Both sides of a robot's upper arm are open: one shows a belt drive, the other the cable loom. Each needs a lid that keeps out dust and coolant and comes off for service. The two seats are alike, flat, and 92 mm from the arm's middle plane, with a seal that closes to 1 mm. Taking the elbow axis as datum, a seat's outer edge has a radius of about 60 mm round it, and about 50 mm round a point 192 mm down the arm, with nearly straight sides between. Shaft ends, pulleys and cables reach up to 109 mm from the middle plane. The arm moves fast but puts no working load on the lid. 600 are needed a year.

One shape can serve both sides if it is symmetrical about its long axis, since the second lid is the first turned half round. That halves the patterns and spares.

It is a sand casting in A356, 3.5 mm thick. The crown lies 119 mm from the arm's middle, so its inside is at 115.5 mm, 6.5 mm clear of the shaft ends. Sides with draft and a full rounding lead up to the crown, with no sharp edge to catch a sleeve.

Only the rim needs accuracy. It is milled flat at 93 mm, which leaves the 1 mm for the seal.

Six M4 screws stand in three pairs along the straight sides and the lower end. Each has a 4.5 mm lug and an 8 mm notch open to the side, so its head stays inside the outline. The upper arc has no screw, so the seal there must be soft enough for the rim to press it evenly.

The model, in build123d:

```python
"""Upper arm cover."""

from functools import cache
from math import ceil, cos, radians, sin, tan
from typing import NamedTuple
from build123d import *

def polar(r, angle, u=0, v=0):
    return u + r * cos(radians(angle)), v + r * sin(radians(angle))


def both(spots):
    return [(way * u, v) for u, v in spots for way in (1, -1)]


COVER_WALL = 3.5
STOCK = 2
DRAFT = 2
SEAM_GAP = 1
PITCH = {3: 0.5, 4: 0.7, 5: 0.8, 6: 1, 8: 1.25, 10: 1.5}
CLEAR = {3: 3.4, 4: 4.5, 5: 5.5, 6: 6.6, 8: 9, 10: 11, 12: 13.5}
COVER_LUG = 4.5


def arc(x, z, radius, start, end, edge, full):
    """Outline rows along an arc. A row is x, z, the outline's heading there, how far the rounded edge reaches in, and how full it is (0.7 an ellipse, 2 nearly square)."""
    steps = ceil((end - start) / 75)
    return [(*polar(radius, a, x, z), a + 90, edge, full) for a in (start + (end - start) * k / steps for k in range(steps + 1))]


CHEEK_HALF, CHEEK_SEAM = 119, 92
CHEEK_ROWS = [*arc(0, 0, 66, -3, 183, 27, 1.9), (-58, -125, 272, 25, 1.9), *arc(0, -192, 56, 182, 358, 27, 1.8), (58, -125, 88, 25, 1.9)]  # from the elbow axis, with z up along the arm
CHEEK_COVER_SCREWS = both([(60, -46), (55, -125), (53, -193)])
NEAR, FAR, UP, DOWN, FRONT, BACK = "-Y", "+Y", "+Z", "-Z", "+X", "-X"
WAYS = {NEAR: (0, -1, 0), FAR: (0, 1, 0), UP: (0, 0, 1), DOWN: (0, 0, -1), FRONT: (1, 0, 0), BACK: (-1, 0, 0)}


def point(side, spot, level):
    u, v = spot
    return Vector(*{"X": (0, u, v), "Y": (u, 0, v), "Z": (u, v, 0)}[side[1]]) + Vector(WAYS[side]) * level


def plane(side, spot=(0, 0), level=0):
    return Plane(point(side, spot, level), x_dir=(0, 1, 0) if side[1] == "X" else (1, 0, 0), z_dir=WAYS[side])


def at(side, spots, level):
    return [plane(side, spot, level).location for spot in spots]


def eased(outline):
    """An outline of points (radius, z) or (radius, z, chamfer), with its chamfers drawn."""
    points = []
    for before, (r, z, *size), after in zip(outline[-1:] + outline[:-1], outline, outline[1:] + outline[:1]):
        steps = [(Vector(other[:2]) - Vector(r, z)).normalized() * size[0] for other in (before, after)] if size else [Vector()]
        points += [(r + step.X, z + step.Y) for step in steps]
    return points


def turned(outline):
    """A solid of revolution about z."""
    with BuildPart() as part:
        with BuildSketch(Plane.XZ):
            Polygon(*eased(outline), align=None)
        revolve(axis=Axis.Z)
    return part.part


def slab(side, first, second, low, high, corner=0):
    """A block between two corners and two levels."""
    middle, size = [(a + b) / 2 for a, b in zip(first, second)], [abs(a - b) for a, b in zip(first, second)]
    with BuildPart() as part:
        with BuildSketch(plane(side, middle, low)):
            RectangleRounded(*size, corner) if corner else Rectangle(*size)
        extrude(amount=high - low)
    return part.part


def bar(side, first, second, d, low, high, draft=0):
    """A block with round ends, from one spot to another."""
    flat = plane(side, level=low)
    a, b = (flat.to_local_coords(point(side, spot, low)) for spot in (first, second))
    with BuildPart() as part:
        with BuildSketch(flat):
            SlotCenterPoint((a + b) / 2, b, d)
        extrude(amount=high - low, taper=draft)
    return part.part


class Land(NamedTuple):
    """A flat between two corners. corner: the radius of a pocket's corners; without one the cutter runs out lengthwise, or crosswise. cored: a window that is cast under size."""

    name: str
    side: str
    first: tuple
    second: tuple
    top: float
    floor: float
    corner: float = 0
    crosswise: bool = False
    cored: bool = False

    def solids(self):
        return [slab(self.side, self.first, self.second, self.floor, self.top, self.corner)]


class Holes(NamedTuple):
    """Holes of kind "drill", "tap" or "ream". Under a blind thread or dowel the drill goes on."""

    name: str
    side: str
    spots: list
    d: float
    top: float
    floor: float
    kind: str = "drill"
    blind: bool = False
    pitch: float = None

    @property
    def lead(self):
        return self.pitch or PITCH[self.d]

    @property
    def drill(self):
        return round(self.d - self.lead, 2) if self.kind == "tap" else round(self.d - 0.2 * (self.kind == "ream"), 1)

    @property
    def drilled_to(self):
        return self.floor - self.blind * (2 * self.lead if self.kind == "tap" else 1)

    def solids(self):
        r, core = self.d / 2, self.drill / 2
        end = [(0, self.drilled_to - core * tan(radians(20))), (core, self.drilled_to), (core, self.floor)] if self.blind else [(0, self.floor)]
        tool = turned([*end, (r, self.floor), (r, self.top), (0, self.top)])
        return [place * tool for place in at(self.side, self.spots, 0)]


class Notches(NamedTuple):
    """Straight slots, each from its first spot to its second."""

    name: str
    side: str
    runs: list
    d: float
    top: float
    floor: float

    def solids(self):
        return [bar(self.side, *run, self.d, self.floor, self.top) for run in self.runs]


def machined(blank, features):
    with BuildPart() as part:
        add(blank)
        for feature in features:
            add(feature.solids(), mode=Mode.SUBTRACT)
    return part.part


def spans(rows, insets, y):
    """The closed outline through the rows, moved inward and laid at y, as cubic spans."""
    nodes = [(Vector(x, y, z) + Vector(-sin(radians(h)), 0, cos(radians(h))) * inset, Vector(cos(radians(h)), 0, sin(radians(h)))) for (x, z, h, *_), inset in zip(rows, insets)]
    out = []
    for (a, u), (b, v) in zip(nodes, nodes[1:] + nodes[:1]):
        handle = (b - a).length / 3 / cos(radians(u.get_angle(v)) / 4) ** 2
        out.append([a, a + u * handle, b - v * handle, b])
    return out


def pillow(rows, half, wall=0, start=0):
    """A body with the rows' outline at y = start, which rises with draft and rounds over into a flat at y = half.
    From start = 0 it has both halves. With a wall it is the room inside."""
    top = half - wall
    lean = wall + (top - start) * tan(radians(DRAFT))
    nets = [spans(rows, [wall] * len(rows), start), spans(rows, [lean] * len(rows), top), spans(rows, [max(row[3], lean + 1) for row in rows], top)]
    fullness = [(a[4], a[4], b[4], b[4]) for a, b in zip(rows, rows[1:] + rows[:1])]
    faces = [Face.make_bezier_surface([net[k] for net in nets], [[1] * 4, list(full), [1] * 4]) for k, full in enumerate(fullness)]
    rim, crown = (Face(Wire([Edge.make_bezier(*span) for span in net])) for net in (nets[0], nets[2]))
    faces.append(crown)
    return Solid(Shell(faces + ([rim] if start else [face.mirror(Plane.XZ) for face in faces])))


def outward(body, side, level):
    """What lies beyond a level."""
    return body & slab(side, (-900, -900), (900, 900), level, 900)


def rim_of(cover, side):
    return cover.faces().sort_by(Axis((0, 0, 0), WAYS[side]))[0]


def seam_screws(body, side, level, near, m, margin=3.8):
    """The screws of a cover: each stands just inside the seam's outline, nearest to a given spot, with its notch running outward.
    A third number sets it deeper, where the cover runs out flat, or further out, where the rim is narrow."""
    outline = rim_of(outward(body, side, level), side).outer_wire()
    middle, runs = outline.bounding_box().center(), []
    for u, v, *deeper in near:
        spot = u, v
        edge = outline.edges().sort_by_distance(point(side, spot, level))[0]
        on = edge.closest_points(point(side, spot, level))[0]
        out = edge.tangent_at(on).cross(Vector(WAYS[side]))
        out *= 1 if out.dot(on - middle) > 0 else -1
        runs.append([tuple(round(c, 1) for c, axis in zip(on + out * reach, "XYZ") if axis != side[1]) for reach in (-CLEAR[m] / 2 - margin - sum(deeper), m + 2)])
    return runs


@cache
def cheek_cover_runs():
    return seam_screws(pillow(CHEEK_ROWS, CHEEK_HALF), NEAR, CHEEK_SEAM + SEAM_GAP, CHEEK_COVER_SCREWS, 4)


def cover_mould(skin, room, side, seam, runs, m):
    """A cover as cast: its outside with stock on the rim, and its room, which leaves a lug at each screw."""
    return skin, room.cut(*(bar(side, *run, CLEAR[m] + 7.5, seam - 5, seam + 40, -DRAFT) for run in runs))


def hollowed(outside, room):
    return outside.cut(room)


def cover_features(side, seam, runs, m, first, second):
    rim, other = seam + SEAM_GAP, {NEAR: FAR, FAR: NEAR, BACK: FRONT}[side]
    return [
        Land("rim", other, first, second, STOCK + 0.5 - rim, -rim),
        Holes("screw holes", other, [run[0] for run in runs], CLEAR[m], 0.2 - rim, -rim - COVER_LUG - 0.5),
        Notches("screw notches", side, runs, 2 * m, rim + (27 if m == 4 else 22), rim + COVER_LUG),
    ]


@cache
def upper_arm_cover_casting():
    skin = outward(pillow(CHEEK_ROWS, CHEEK_HALF), NEAR, CHEEK_SEAM + SEAM_GAP - STOCK)
    return cover_mould(skin, pillow(CHEEK_ROWS, CHEEK_HALF, COVER_WALL), NEAR, CHEEK_SEAM, cheek_cover_runs(), 4)


def upper_arm_cover_features():
    return cover_features(NEAR, CHEEK_SEAM, cheek_cover_runs(), 4, (-70, -256), (70, 70))


@cache
def make_upper_arm_cover():
    return machined(hollowed(*upper_arm_cover_casting()), upper_arm_cover_features())


result = make_upper_arm_cover()
```
